Pupils slide a tool down onto a robot's wrist, where it should click in by itself, sit tight and come off at the press of a thumb. This piece does all three; 1,500 a year.

Datum: its guide's axis at the wrist's middle plane, z toward the thumb, x toward the tool, y up.
- Guide: a hole 7.5 mm (x) by 5.1 mm (y), from z = 0 to the outer face at 16.
- Behind the middle plane a recess of the same height reaches x = 18 and z = -10.5. In front of the plane it goes on to z = 1.5.
- Spring: 3 mm outside, 19 mm long at work, 10 N, standing on a seat at z = -13.
- The tool's catch fills x = 9 to 16 and z = 0 to -4. Its upper face falls at 14°, from y = -1.0 to -2.0. Below y = -2.6 its back tapers at 25°, to a nose 0.5 mm thick (z = 0 to -0.5) at y = -10.1. It arrives from above.

The tool's height may vary a little. Thousands of changes, no grease.

It slides dry and often, so it is moulded in acetal. The stem is 7.2 x 4.8 mm at its widest, with 0.15 mm of room all round; its draft of 0.5° opens that to 0.34 mm at the outer face. It ends at z = 19, 3 mm proud of the wrist, and 3 mm is also the stroke, so a full press brings it flush.

A finger reaches x = 13.3 and lies 2.5 mm over the catch. Pressed in by 3 mm, it clears the catch by 0.5 mm. Its underside has the catch's 14° slope, so the spring keeps drawing the tool down with 10 / tan 14° = 40 N before friction, and follows a tool that sits slightly low. The finger's upper edge is bevelled at 40°, and a tool coming from above pushes it aside.

The spring stands 13.5 mm deep in the stem, which keeps it straight. A narrower hole runs on toward the thumb end and keeps the walls even for moulding.

The model, in CadQuery:

```python
"""Latch. The guide's axis stands at x = 36, y = 13.5 here; z is the brief's. Its spring drives the finger on over the catch until the tool sits tight; the travel that is left follows a tool that sits 0.6 low."""

import math
import cadquery as cq

LATCH_AT = (36, 13.5)
LATCH_SIZE = (7.2, 4.8)
LATCH_OUT = 19
FINGER_LEAD = 40
LATCH_EDGE = -1.5
LATCH_END = -7.5
LATCH_WEDGE = 14
LATCH_SEAT = -13
FINGER_X = 49.3
CATCH_Z = 4
LATCH_SPRING = (3, 0.5, 19, 25)


def slope(height, angle):
    return abs(height) * math.tan(math.radians(angle))


def cone(d, z0, z1, angle):
    """The steps of a moulded hole, d wide at z0 and opening toward z1."""
    return (d / 2, z0), (d / 2 + slope(z1 - z0, angle), z1)


def latch_wedge(z):
    """A point (y, z) of the sloping face between the latch's finger and the tool's catch."""
    return LATCH_AT[1] - LATCH_SIZE[1] / 2 + slope(z - LATCH_EDGE + CATCH_Z, LATCH_WEDGE), z


(x, y), half, widest, spring = LATCH_AT, LATCH_SIZE[1] / 2, LATCH_EDGE - CATCH_Z, LATCH_SEAT + LATCH_SPRING[2]
nose = latch_wedge(LATCH_EDGE)[0] + 0.4
back = x - LATCH_SIZE[0] / 2

latch_plan = cq.Sketch().rect(*LATCH_SIZE).vertices().fillet(2.2)
body = (
    cq.Workplane("XY", origin=(x, y, widest))
    .placeSketch(latch_plan)
    .extrude(LATCH_OUT - widest, taper=0.5)
    .faces(">Z")
    .edges()
    .fillet(0.6)
)

plan = (
    cq.Workplane("XY", origin=((x + FINGER_X) / 2, y, widest))
    .rect(FINGER_X - x, 2 * half)
    .extrude(-widest, taper=0.5)
)
finger = (
    cq.Workplane("YZ", origin=(x, 0, 0))
    .polyline([
        latch_wedge(widest),
        latch_wedge(LATCH_EDGE),
        (nose, LATCH_EDGE),
        (y + half, LATCH_EDGE - slope(y + half - nose, FINGER_LEAD)),
        (y + half, widest),
    ])
    .close()
    .extrude(FINGER_X - x)
    .intersect(plan)
)

# The foot under latch and finger narrows downward
foot_plan = cq.Sketch().rect(FINGER_X - back, 2 * half).vertices("<X").fillet(2.2)
foot = (
    cq.Workplane(cq.Plane(((back + FINGER_X) / 2, y, widest), (1, 0, 0), (0, 0, -1)))
    .placeSketch(foot_plan)
    .extrude(widest - LATCH_END, taper=0.5)
)

bore = (
    cq.Workplane("XZ", origin=(x, y, 0))
    .polyline([
        (0, LATCH_OUT - 1.6),
        *cone(1.9, LATCH_OUT - 1.6, spring, 0.5),
        *cone(3.1, spring, LATCH_END, 0.5),
        (0, LATCH_END),
    ])
    .close()
    .revolve(360, (0, 0), (0, 1))
)

result = body.union(finger).union(foot).cut(bore)
```
